- Job: links the guide blocks of a gluing robot's front-to-back axis to its work table, reaching round a fixed dust cover. 300 a year.
- Datum: centre of the underside; u along travel, v across, w up, in mm.
- Guide blocks: 16 M3 threads, 4 deep, at u ±17.5 and ±42.5, v ±21.5 and ±46.5.
- Belt clamp below: M3 threads at u −23.5 and 2.5, v 13.4. Two of its own screw heads, 5.5 wide and 3 high, stand up at u −19.5 and −1.5, v 5.4.
- Sensor flag below: M3 at u 12.5 and 24.5, v −5.5.
- Table: underside at w 24; M5 at u ±40, v ±67; 4 mm dowels at u 0, v ±67.
- Cover: spans v ±61 between w 9 and w 18. Bed walls beneath it end at w −1.5.
- End buffers leave u ±62.
- Loads: 100 N on the table, 125 N from the belt.

The cover decides the form: a thin plate has to pass under it, and two cheeks must rise outside it. That makes a channel, milled from 6061-T6 plate with all its holes in one set-up, so the holes for blocks and table share one reference.

The plate is 8 mm thick. It runs 1 mm below the cover and 1.5 above the bed walls. The block screws' heads are sunk 3.5, so none touches the cover; 4.5 mm of plate remains under them. The belt clamp's own heads disappear in two 6.2 mm holes.

The cheeks are 10 mm thick and begin at v ±62, 1 mm clear of the cover. They hold M5 threads 12 deep and the pressed dowels. At w 24 the table lies 6 mm above the cover's crown.

At 120 mm long, the saddle meets the buffers 2 mm beyond its normal travel.

The part in CadQuery (millimetres):

```python
"""Saddle. x, y are the brief's u, v; the underside lies at z = 30, so z = w + 30."""

import math
import cadquery as cq

BLOCK_W = 30
PLATE_T = 8
PLATE_W = BLOCK_W + PLATE_T
JAW_U = -10.5
JAW_SCREWS = (13, 13.4)
WEDGE_SCREWS = (9, 5.4)
FLAG_U = 18.5
FLAG_SCREWS = 6
FLAG_V = -5.5
BLOCK_15H = (32, 58.8, 16, 4, 25, 25, 4)
Y_RAIL_V = 34
Y_BLOCK_U = 30
SADDLE_L, SADDLE_HALF, SADDLE_CHEEK, SADDLE_TOP = 120, 72, 10, 54
TABLE_SCREWS = 40
TABLE_V = SADDLE_HALF - SADDLE_CHEEK / 2
PITCH = {3: 0.5, 4: 0.7, 5: 0.8, 6: 1, 8: 1.25}
CLEAR = {3: 3.4, 4: 4.5, 5: 5.5, 6: 6.6}
SUNK = {3: (6.2, 3.5), 4: (8, 4.5), 5: (9.5, 5.3), 6: (10.5, 6.5)}  # counterbores for ISO 4762 heads
POINT = 0.5 / math.tan(math.radians(59))  # a twist drill's point, in diameters
DOWEL_SUNK = 5.5
DOWEL_TIGHT = 3.98


def grid(along, across, centre=(0, 0)):
    """The corners of a rectangle of holes."""
    return [(centre[0] + x, centre[1] + y) for x in sorted({-along / 2, along / 2}) for y in sorted({-across / 2, across / 2})]


def turned(profile):
    """Revolves a profile of (radius, height) about the z axis."""
    return cq.Workplane("XZ").polyline(profile).close().revolve(360, (0, 0), (0, 1))


def blind(d, depth):
    return turned([(0, 0), (d / 2, 0), (d / 2, -depth), (0, -depth - POINT * d)])


def tap(m, depth):
    """A blind thread; its core hole runs three pitches further."""
    core, deep = m - PITCH[m], depth + 3 * PITCH[m]
    return turned([(0, 0), (m / 2, 0), (m / 2, -depth), (core / 2, -depth), (core / 2, -deep), (0, -deep - POINT * core)])


def block_screws(guide, u, rails):
    return [p for v in rails for s in (-1, 1) for p in grid(guide[5], guide[4], (s * u, v))]


Y_BLOCK_SCREWS = block_screws(BLOCK_15H, Y_BLOCK_U, (-Y_RAIL_V, Y_RAIL_V))


def make_saddle():
    saddle = (
        cq.Workplane("XY", origin=(0, 0, BLOCK_W))
        .box(SADDLE_L, 2 * SADDLE_HALF, SADDLE_TOP - BLOCK_W, centered=(True, True, False))
        .cut(
            cq.Workplane("XY", origin=(0, 0, PLATE_W))
            .box(2 * SADDLE_L, 2 * (SADDLE_HALF - SADDLE_CHEEK), SADDLE_TOP - PLATE_W, centered=(True, True, False))
        )
    )
    # For the screws that hold the belt clamp, and for the heads of the clamp's own two.
    jaw_screws = grid(2 * JAW_SCREWS[0], 0, (JAW_U, JAW_SCREWS[1]))
    wedge_screws = grid(2 * WEDGE_SCREWS[0], 0, (JAW_U, WEDGE_SCREWS[1]))
    flag_screws = grid(2 * FLAG_SCREWS, 0, (FLAG_U, FLAG_V))
    saddle = (
        saddle.copyWorkplane(cq.Workplane("XY", origin=(0, 0, PLATE_W)))
        .pushPoints(Y_BLOCK_SCREWS + jaw_screws)
        .cboreHole(CLEAR[3], *SUNK[3])
        .pushPoints(wedge_screws)
        .hole(SUNK[3][0])
        .pushPoints(flag_screws)
        .hole(3)
    )
    thread = tap(5, 12)
    for x, y in grid(2 * TABLE_SCREWS, 2 * TABLE_V):
        saddle = saddle.cut(thread.translate((x, y, SADDLE_TOP)))
    dowel_seat = blind(DOWEL_TIGHT, DOWEL_SUNK + 1.5)
    for x, y in grid(0, 2 * TABLE_V):
        saddle = saddle.cut(dowel_seat.translate((x, y, SADDLE_TOP)))
    return saddle


result = make_saddle()
```
